One axle carries the robot's shoulder. Measured from the middle plane, both ways: the body's two tapered roller bearings centre at 62 mm, the elbow crank's bearings lie from 78.5 to 93.5, and the lower arm's cheeks from 100 to 141. All of them have 70 mm bores.

Cheeks, spacers and inner rings must be drawn together into one tight pack. In it, a sleeve between the tapered bearings' inner rings is faced to the length that sets their preload. The axle can only go in from one side, with the arm already in place.

At peak the elbow's screw puts 15.5 kN on the crank and the tie rod 22.5 kN. Take the sum, 38 kN, on one cheek's inner face as a safe bound. The arm swings 70° at up to 60°/s. 30 a year.

Everything on this axle has a 70 mm bore, so it is one plain diameter from head to thread, turned to 69.99 mm in 42CrMo4. A head of 80 × 5 mm bears on one cheek. The other end is threaded M70 × 2 and stands 15 mm out of its cheek, for a standard locknut. Head and nut clamp the whole pack hard against the sleeve, whose length sets the preload, and the shaft slides in from the head's side.

The safe load acts 38 mm outside the body's bearing: 38 kN × 38 mm = 1,440 N·m. With a 38 mm bore the section modulus is 30,750 mm³, so the stress is 47 MPa, which is low for this steel. The bore costs only 9% of the modulus, (38/70)⁴, and saves 2.7 kg.

I turn it from thick tube. A 4 mm relief behind the thread lets the tool run out, and it lies inside the cheek, outboard of the bending.

The part in OpenSCAD (millimetres):

```openscad
// Shoulder shaft. Its head at +z; the other end is threaded M70 x 2.

$fn = 192;

LEAD_IN = 0.5;
ARM_FACE = 141;
SHAFT_D = 70;
SHAFT_BORE = 38;
SHAFT_HEAD_D = 80;
SHAFT_HEAD = 5;
SHAFT_END = 156;

head = ARM_FACE + SHAFT_HEAD;
d = SHAFT_D - 0.01;

module shaft() {
    rotate_extrude()
        polygon([
            [SHAFT_BORE / 2, -SHAFT_END],
            [SHAFT_D / 2 - 1.5, -SHAFT_END],
            [SHAFT_D / 2, -SHAFT_END + 1.5],
            [SHAFT_D / 2, -ARM_FACE + 2],
            [(SHAFT_D - 3) / 2, -ARM_FACE + 2],
            [(SHAFT_D - 3) / 2, -ARM_FACE + 6],
            [d / 2 - LEAD_IN, -ARM_FACE + 6],
            [d / 2, -ARM_FACE + 6 + LEAD_IN],
            [d / 2, ARM_FACE],
            [SHAFT_HEAD_D / 2, ARM_FACE],
            [SHAFT_HEAD_D / 2, head - 1],
            [SHAFT_HEAD_D / 2 - 1, head],
            [SHAFT_BORE / 2 + 1, head],
            [SHAFT_BORE / 2, head - 1]
        ]);
}

shaft();
```
